- Loose shelf in a kitchen cupboard, for 50 N of goods.
- The cupboard's walls are 740.5 mm apart. Four push-in pins carry the shelf; each has a 1 mm collar against the wall and a 10 mm long support.
- With y = 0 at the cabinet's front, the pins are at y = 69 and 357, the doors' inner faces at y = 28 and the back panel at y = 419.6.
- The pins are a loose fit, and nothing but the shelf keeps them in their holes.
- The front edge gets 2 mm edging.
- The user lifts the shelf out to change its height. Damp crockery may stand on it.
- 400 a year.

Two things settle this board: sag and the pins. In 18 mm MDF, 373 deep, the goods and the shelf's own 37 N bend it 5 × 87 × 737³ / (384 × 3000 × 181,000) = 0.8 mm. A 12 mm board would bend about 2.4 mm, and creep would make that plain to see.

The length is 737.5 mm. Between the collars that leaves 0.5 mm at each end: enough to lift the shelf out, and too little for a pin to work loose.

With its edging it is 375 deep. Placed with its front at y = 42, it clears the back by 2.6 mm and rests well over both rows of pins. It is a plain sawn rectangle, veneered and varnished, with no holes, so it can go in either way up.

The part in FreeCAD (millimetres):

```python
"""Inside shelf, without its edging. Here y = 0 is the edging's front, which stands at y = 42 in the cabinet."""

import FreeCAD as App
import Part
from FreeCAD import Vector

WIDTH = 1173
T = 18  # oak-veneered board, its MDF moisture resistant; core and face veneers are drawn as one
BAND = 2
OVERHANG = 6
GAP = 3
PLAY = 0.5
INNER_X = WIDTH / 2 - OVERHANG - T
DOOR_W = (2 * INNER_X - 4 * GAP) / 3
COLUMN = DOOR_W + GAP
DIVIDER_X = COLUMN / 2
WIDE = INNER_X + DIVIDER_X - T / 2
INSIDE_SHELF_D = 375
PIN_COLLAR = 1
INSIDE_SHELF_L = WIDE - 2 * (PIN_COLLAR + PLAY)
x = INSIDE_SHELF_L
y = INSIDE_SHELF_D - BAND
z = T

result = Part.makeBox(x, y, z, Vector(-x / 2, BAND, 0))
Part.show(result)
```
